One shaft joins the motor's coupling to the overhung roller rotor of a tube pump, and 300 are wanted a year. Distances run from the front face of the front 608 bearing: the second 608 starts 12.5 mm behind, a 3 mm index disc with a flatted 8 mm bore 30.5 mm behind, then an M8 × 1 nut, and at 40 mm a coupling of 6.35 mm bore that may be entered 8 mm, with its set screw at 44 mm. Ahead, the rotor's rear face stops at 2 mm, its drive slot for a 2 mm pin is centred at 3.25 mm, and its 8 mm bore ends at 19.5 mm, with an M4 screw coming through from the front; the tube loads it 12 mm ahead with up to 254 N, torque reaches 1.2 N·m, and operators slide the rotor off for washing.

All the diameters lie on one axis, so the shaft is turned, with the flats and the pin hole milled afterwards. Stainless 303, passivated, suits a front end that a freshly washed rotor can wet.

Strength is set by the overhang. The load acts 15.5 mm ahead of the front bearing's centre, giving 254 × 15.5 / 50 = 79 MPa in the 8 mm section. The 2 mm pin hole weakens the stub, but the lever is shorter there: 254 × 8.75 / 28.7 = 77 MPa.

An 11 mm collar, 2 mm thick, stops the rotor on one side and the front bearing's inner ring on the other. Behind it the shaft is 7.99 mm, so bearings, disc and nut all go on from the rear. The stub in front is 7.98 mm, so the rotor slides off by hand. It ends 1.5 mm short of the rotor's bore, and the M4 screw therefore pulls against the collar.

The tail steps down to 6.35 mm for the coupling. One flat keys the index disc; another, 8 mm long, takes the set screw.

CAD program (OpenSCAD, mm):

```openscad
// Rotor shaft. z runs along its axis toward the motor; the front face of the front 608 bearing, from which the brief measures, is at z = 26.
// One screw in its front end holds the rotor against its collar.

$fn = 96;

TUBE_Y = 14;
ROTOR_L = 20;
FLANGE_T = 2.5;
HUB_D = 11;
ROTOR_Y = TUBE_Y - ROTOR_L / 2;
MAIN_BEARING = [8, 12.5, 22, 7];
SLIP = 0.02;
DRIVE_PIN_D = 2;
SHAFT_D = MAIN_BEARING[0];
BEARING_YS = [26, 38.5];
SHAFT_Y = 8;
COLLAR_Y = ROTOR_Y + ROTOR_L;
SHAFT_FIT_D = SHAFT_D - 0.01;  // g6
DRIVE_PIN_Y = COLLAR_Y - FLANGE_T / 2;
MOTOR_SHAFT_D = 6.35;
DISC_Y = 56.5;
THREAD_YS = [57.5, 65];
SHAFT_END = 74;
FLAT_R = 2.7;
FLAT_L = 8;
DISC_FLAT_R = 3.3;
TAP_DRILL = [[3, 2.5], [4, 3.3], [5, 4.5]];
eps = 0.01;

module drill(d, depth) {
    translate([0, 0, -eps])
        cylinder(d = d, h = depth + eps);
}

// A blind thread with its deeper core hole.
module tap(d, depth) {
    drill(d, depth);
    drill(lookup(d, TAP_DRILL), depth + 2);
}

// A round piece from its [radius, z] outline.
module turned(outline) {
    rotate_extrude()
        polygon(outline);
}

step = THREAD_YS[1];
r = MOTOR_SHAFT_D / 2;
fit = SHAFT_FIT_D / 2;
collar = HUB_D / 2;
stub = (SHAFT_D - SLIP) / 2;

// Cuts a flat at distance x from the axis, between two heights.
module flat(x, zs) {
    translate([x, -r, zs[0]])
        cube([r, 2 * r, zs[1] - zs[0]]);
}

difference() {
    turned([
        [0, SHAFT_Y], [stub - 0.4, SHAFT_Y], [stub, SHAFT_Y + 0.4],
        [stub, COLLAR_Y], [collar, COLLAR_Y], [collar, BEARING_YS[0]],
        [fit, BEARING_YS[0]], [fit, step - 0.8], [r, step],
        [r, SHAFT_END - 0.4], [r - 0.4, SHAFT_END], [0, SHAFT_END]
    ]);
    translate([0, 0, SHAFT_Y])
        tap(4, 7);
    translate([-collar, 0, DRIVE_PIN_Y])
        rotate([0, 90, 0])
            drill(DRIVE_PIN_D, HUB_D);
    flat(FLAT_R, [SHAFT_END - FLAT_L, SHAFT_END + eps]);
    flat(DISC_FLAT_R, [DISC_Y - 0.5, step]);
}
```
